- Rear half of a palletizing robot's upper arm, from the drive rod's pin past the elbow to a joint with the front half.
- Datum: elbow axis at mid-width; X forward, Y up.
- Elbow: two 30211 taper roller bearings (100 mm outside), each with a 7 mm grease disc behind it and a 10 mm seal in front. The fork's inner faces are at ±105 mm.
- Tail pin: 60 mm, at X −460, Y −35; its flanges bear at ±62 mm. The rod's eye is 46 mm wide, 62 mm in radius.
- Front half: meets at X 480 with a flange centred on Y 91, 188 high and 200 wide; the body behind it is about 180 by 170. The flange has four M16 holes, ±77 up and ±84 across, and two 10 mm dowels at ±79 up.
- Four lines, up to 13 mm thick, enter from below at the elbow and run forward inside.
- Load: 12.7 kN·m at the elbow, fading to nothing at X 1,350; 102 kN in the rod.
- Milling limit 1.7 m. Foam dust. 40 a year.

A hollow, tapering body with bearing bosses and a fork would need many plates and long welds. At 40 a year a pattern and cores pay, so it is sand-cast in ductile iron with 11 mm main walls.

The body is deepest near the elbow, 260 mm, where the moment peaks, and falls to 180 at the joint. There 12.7 × 870 / 1,350 = 8.2 kN·m remain. Tipping about the flange's lower edge, the upper two screws have a lever of 171 mm and take 24 kN each, which M16 carries easily. The flange is 28 mm thick and tapped.

Each elbow bore is 42 mm deep, for disc, bearing and seal. Its faces stand at ±100, which leaves 5 mm to the fork. A 64 mm slot between the bearings lets the lines in.

The tail's cheeks are 66 mm apart, 10 clear of the rod's eye on each side, with 60 mm bores in line.

The model, in build123d:

```python
"""Arm housing."""

import math
from bisect import bisect
from collections import namedtuple
from functools import cache
from itertools import accumulate
from build123d import *

TAIL = (-460, -35)  # the drive rod's pin from the elbow
DRAFT = math.tan(math.radians(1.2))
PITCH = {3: 0.5, 4: 0.7, 5: 0.8, 6: 1, 8: 1.25, 10: 1.5, 12: 1.75, 16: 2, 20: 2.5, 24: 3}
STOCK = 3  # on the machined faces of castings
LEAD = 0.8  # lead-in chamfer of seats, spigots and shaft ends
PRESS = 0.02  # the interference of a bearing's outer ring in its bore; it sits against the grease disc, with retaining compound
FLIP = Rot(180, 0, 0)
UP = (Align.CENTER, Align.CENTER, Align.MIN)
Holes = namedtuple("Holes", "kind d depth at")  # kind: drill, ream, tap, tap through or tap fine; each runs down -Z of its place
Seat = namedtuple("Seat", "d depth at fit", defaults=(False,))  # a round recess with a flat floor; fit: bored H7, with a lead-in
Bearing = namedtuple("Bearing", "bore outside width")


def facing(origin, way, x=None):
    """A place whose Z points that way."""
    return Location(Plane(origin, x_dir=x, z_dir=way))


def both_sides(x, y, z):
    """The two faces of a link at a pivot, Z outward."""
    return [Pos(x, y, z), Pos(x, y, -z) * FLIP]


TOOLING_D = 6.6
NOSE_Z, NOSE_R, NOSE_BOSS, CABLE_SLOT = 100, 76, (68, 46), 64
SPLIT_X, SPLIT_Y, SPLIT_T, SPLIT_PLATE, SPLIT_SCREWS = 480, 91, 22, (94, 100), (77, 84)  # the upper arm is two castings, as no table takes its 1,960
HOUSING_ROWS = [(TAIL[0], -88, 18, -55, 55, 4), (-350, -76, 50, -57, 57, 4), (-200, -68, 112, -70, 70, 4), (-80, -66, 178, -90, 90, 4),
                (50, -44, 216, -94, 94, 4), (200, 10, 222, -94, 94, 3.5), (350, 14, 200, -89, 89, 3), (SPLIT_X - 8, 2, 182, -85, 85, 3)]
UPPER_WALL, SIDE_WINDOW = 11, [(115, 138, 30), (185, 146, 30)]
CLEVIS_IN = 33
CLEVIS_Z = 62
CLEVIS_BORE = 60
TAIL_R = 70
TAIL_SLOT = [(*TAIL, 76), (TAIL[0], -170, 76), (-256, -98, 48)]
TAPER = Bearing(55, 100, 22.75)  # 30211
TAPER_DEPTH = 36
TAPER_LAND = 88
DISC_T = 7
NOSE_DEPTH = TAPER_DEPTH + DISC_T - 1


def outline(corners, z=0.0, grow=0.0):
    """Lines and arcs, anticlockwise round circles (x, y, r); r is negative at a hollow corner."""
    rings = [(Vector(x, y, z), r + grow) for x, y, r in corners]
    if len(rings) == 1:
        return Wire.make_circle(rings[0][1], Plane(rings[0][0]))
    pairs = list(zip(rings, rings[1:] + rings[:1]))
    normals = [math.atan2((b - a).Y, (b - a).X) - math.acos((ra - rb) / (b - a).length) for (a, ra), (b, rb) in pairs]
    arcs = []
    for k, (centre, r) in enumerate(rings):
        turn = (normals[k] - normals[k - 1]) % math.tau - math.tau * (r < 0)
        arcs.append([centre + Vector(math.cos(t), math.sin(t)) * r for t in (normals[k - 1] + turn * f for f in (0, 0.5, 1))])
    return Wire([e for arc, ahead in zip(arcs, arcs[1:] + arcs[:1]) for e in (Edge.make_three_point_arc(*arc), Edge.make_line(arc[2], ahead[0]))])


def oblong(x0, x1, y0, y1, r):
    return [(x0 + r, y0 + r, r), (x1 - r, y0 + r, r), (x1 - r, y1 - r, r), (x0 + r, y1 - r, r)]


def slab(corners, z0, z1, edge=0, grow=0.0, draft=DRAFT):
    """The outline from z0 to z1, drafted toward z1, where its edge is rounded."""
    solid = Solid.make_loft([outline(corners, z0, grow), outline(corners, z1, grow - abs(z1 - z0) * draft)], ruled=True)
    return solid.fillet(edge, solid.edges().filter_by_position(Axis.Z, z1 - 0.01, z1 + 0.01)) if edge else solid


def prism(corners, z0, z1, edge=0, grow=0.0):
    """The outline without draft, as a core forms it."""
    solid = Solid.extrude(Face(outline(corners, z0, grow)), (0, 0, z1 - z0))
    return solid.fillet(edge, solid.edges().filter_by(Plane.XY)) if edge else solid


def boss(x, y, r, z0, z1, foot=0):
    """A drafted round boss from z0 to z1; with a foot it blends into the face at z0."""
    way = math.copysign(1, z1 - z0)
    with BuildPart() as part:
        with BuildSketch(Plane.XZ):
            with BuildLine():
                if foot:
                    RadiusArc((r + foot, z0 - 0.2 * way), (r, z0 + foot * way), 1.2 * foot * way)
                    Polyline((r + foot, z0 - 0.2 * way), (r + foot, z0 - 2 * way), (0, z0 - 2 * way), (0, z1), (r - (abs(z1 - z0) - foot) * DRAFT, z1), (r, z0 + foot * way))
                else:
                    Polyline((0, z0), (r, z0), (r - abs(z1 - z0) * DRAFT, z1), (0, z1), close=True)
            make_face()
        revolve(axis=Axis.Z)
    return Pos(x, y) * part.part


def section(x, y0, y1, z0, z1, n, slope):
    """The outline across X at x. n: 2 an ellipse, 6 nearly square. Both halves lean in from the parting at z = 0 by slope."""
    y, half, edges = (y0 + y1) / 2, (y1 - y0) / 2, []
    for high in (z1, z0):
        lean = min(slope * abs(high), 0.6 * half)
        turns = [k * math.pi / 400 for k in range(401)]
        rise = [abs(math.sin(t)) ** (2 / n) if 0 < k < 400 else 0 for k, t in enumerate(turns)]
        fine = [Vector(x, y + (half - lean * r) * math.copysign(abs(math.cos(t)) ** (2 / n), math.cos(t)), high * r) for t, r in zip(turns, rise)]
        run = [0, *accumulate((b - a).length for a, b in zip(fine, fine[1:]))]
        spots = [(bisect(run, s := run[-1] * k / 16) - 1, s) for k in range(1, 16)]
        points = [fine[0], *(fine[i] + (fine[i + 1] - fine[i]) * ((s - run[i]) / (run[i + 1] - run[i])) for i, s in spots), fine[-1]]
        ways = [Vector(0, -lean, way * high).normalized() * (run[-1] / 16) for way in (1, -1)]
        edges.append(Edge.make_spline(points, ways, parameters=list(range(17)), scale=False))
    return Wire(edges)


def even(rows, count):
    """Rows at even steps, on curves that pass through the given ones and never overshoot them."""
    steps = [math.hypot(b[0] - a[0], max(abs(v - u) for u, v in zip(a[1:5], b[1:5]))) for a, b in zip(rows, rows[1:])]
    rates = [[(v - u) / h for u, v in zip(a, b)] for a, b, h in zip(rows, rows[1:], steps)]
    slopes = [rates[0], *([2 * p * q / (p + q) if p * q > 0 else 0 for p, q in zip(a, b)] for a, b in zip(rates, rates[1:])), rates[-1]]
    out = []
    for i in range(count):
        s, k = i * sum(steps) / (count - 1), 0
        while k < len(steps) - 1 and s > steps[k]:
            s, k = s - steps[k], k + 1
        t, h = s / steps[k], steps[k]
        out.append([(1 + 2 * t) * (1 - t) ** 2 * a + t * (1 - t) ** 2 * h * p + t * t * (3 - 2 * t) * b + t * t * (t - 1) * h * q for a, b, p, q in zip(rows[k], rows[k + 1], slopes[k], slopes[k + 1])])
    return out


def body(rows, count=16):
    """A smooth, drafted solid along X through its rows."""
    return Solid.make_loft([section(*row, 1.5 * DRAFT) for row in even(rows, count)])


def inside(rows, wall):
    return [(x, y0 + wall, y1 - wall, z0 + wall, z1 - wall, n) for x, y0, y1, z0, z1, n in rows]


def turned(profile):
    """A solid of revolution about Z from its (radius, z) corners."""
    with BuildPart() as part:
        with BuildSketch(Plane.XZ):
            Polygon(*profile, align=None)
        revolve(axis=Axis.Z)
    return part.part


def hole_shape(kind, d, depth):
    """A tapped hole is plain at its major diameter; a blind one ends in its core hole and the drill's point."""
    line = [(0, 0.5), (d / 2, 0.5), (d / 2, -depth)]
    if kind == "tap":
        core, end = (d - PITCH[d]) / 2, depth + 3 * PITCH[d]
        return turned([*line, (core, -depth), (core, -end), (0, -end - 0.36 * core)])
    return turned([*line, (0, -depth - 0.3 * d * (kind == "drill blind"))])


def machine(*features):
    """Cuts holes and seats into the piece that is being built."""
    for f in features:
        if isinstance(f, Holes):
            tool = hole_shape(f.kind, f.d, f.depth)
        else:
            mouth = [(f.d / 2 + LEAD, 0.5), (f.d / 2 + LEAD, 0), (f.d / 2, -LEAD)] if f.fit else [(f.d / 2, 0.5)]
            tool = turned([(0, 0.5), *mouth, (f.d / 2, -f.depth), (0, -f.depth)])
        with Locations(*f.at):
            add(tool, mode=Mode.SUBTRACT)


def cored(casting, core, features=()):
    """A casting less its core, with its seats and holes."""
    with BuildPart() as part:
        add(casting)
        if core:
            add(core, mode=Mode.SUBTRACT)
        machine(*features)
    return part.part


def tooling_holes(depth, *spots):
    """The machine's table holds the casting by these"""
    return Holes("drill", TOOLING_D, depth, [Pos(x, y, z) * (FLIP if z < 0 else Location()) for x, y, z in spots])


def bore_core(x, y, d, z):
    """Cores a pair of bores, with stock to machine."""
    return prism([(x, y, d / 2 - STOCK)], -z - 30, z + 30)


def split_flange(x0, x1, stock):
    """The flange between the upper arm's castings; its face is at x1."""
    way = math.copysign(1, x1 - x0)
    with BuildPart() as flange:
        for side in (1, -1):
            add(slab(oblong(*sorted((x0, x1 + way * (stock + 12))), SPLIT_Y - SPLIT_PLATE[0], SPLIT_Y + SPLIT_PLATE[0], 9), 0, side * SPLIT_PLATE[1], 6))
        edge = [(0, -150), (0, 150)] if not stock else [(stock + 1 - abs(z) * DRAFT, z) for z in (-150, 0, 150)]
        with BuildSketch(Plane.XZ.offset(-SPLIT_Y)):
            Polygon(*[(x1 + way * x, z) for x, z in (*edge, (40, 150), (40, -150))][::-round(way)], align=None)
        extrude(amount=150, both=True, mode=Mode.SUBTRACT)
    return flange.part


def nose_core(x):
    """Leaves a boss for each taper roller bearing."""
    with Locations(*both_sides(x, 0, NOSE_BOSS[1])):
        Cylinder(NOSE_BOSS[0], 80, align=UP, mode=Mode.SUBTRACT)
    add(prism([(x, 0, TAPER_LAND / 2)], -NOSE_Z - 30, NOSE_Z + 30))


SPLIT_FACES = [facing((SPLIT_X, SPLIT_Y, 0), (way, 0, 0), (0, 1, 0)) for way in (1, -1)]
SPLIT_HOLES = [Pos(x * SPLIT_SCREWS[0], y * SPLIT_SCREWS[1]) for x in (-1, 1) for y in (-1, 1)]
SPLIT_DOWELS = [Pos(x * (SPLIT_SCREWS[0] + 2), 0) for x in (-1, 1)]


@cache
def arm_housing_casting(stock=0):
    with BuildPart() as arm:
        for way in (1, -1):
            add(boss(0, 0, NOSE_R + 6, 0, way * (NOSE_Z + stock)))
            add(boss(*TAIL, TAIL_R, 0, way * (CLEVIS_Z + stock)))
        add(split_flange(SPLIT_X - SPLIT_T - 6, SPLIT_X, stock))
        add(body(HOUSING_ROWS))
    return arm.part


@cache
def arm_housing_core():
    with BuildPart() as core:
        add(body([(-400, -58, 14, -28, 28, 3), (-330, -60, 44, -44, 44, 3), *inside(HOUSING_ROWS[2:7], UPPER_WALL), (SPLIT_X - 35, 24, 164, -68, 68, 2.5), (SPLIT_X + 40, 30, 152, -61, 61, 2)]))
        nose_core(0)
        add(prism(oblong(-180, 170, -130, 60, 30), -CABLE_SLOT / 2, CABLE_SLOT / 2, 10))
        add(prism(SIDE_WINDOW, 0, NOSE_Z + 25))
        add(prism(TAIL_SLOT, -CLEVIS_IN, CLEVIS_IN, 6))
        add(bore_core(*TAIL, CLEVIS_BORE, CLEVIS_Z))
    return core.part


HOUSING_FEATURES = [
    Seat(TAPER.outside - PRESS, NOSE_DEPTH, both_sides(0, 0, NOSE_Z), True),
    Seat(CLEVIS_BORE, CLEVIS_Z - CLEVIS_IN + 1, both_sides(*TAIL, CLEVIS_Z), True),
    Holes("tap through", 16, SPLIT_T + 10, [SPLIT_FACES[0] * p for p in SPLIT_HOLES]),
    Holes("ream", 10, 16, [SPLIT_FACES[0] * p for p in SPLIT_DOWELS]),
    tooling_holes(20, (-150, 35, 81), (330, 110, 92), (-150, 35, -81), (330, 110, -92)),
]


@cache
def make_arm_housing():
    return cored(arm_housing_casting(), arm_housing_core(), HOUSING_FEATURES)


result = make_arm_housing()
```
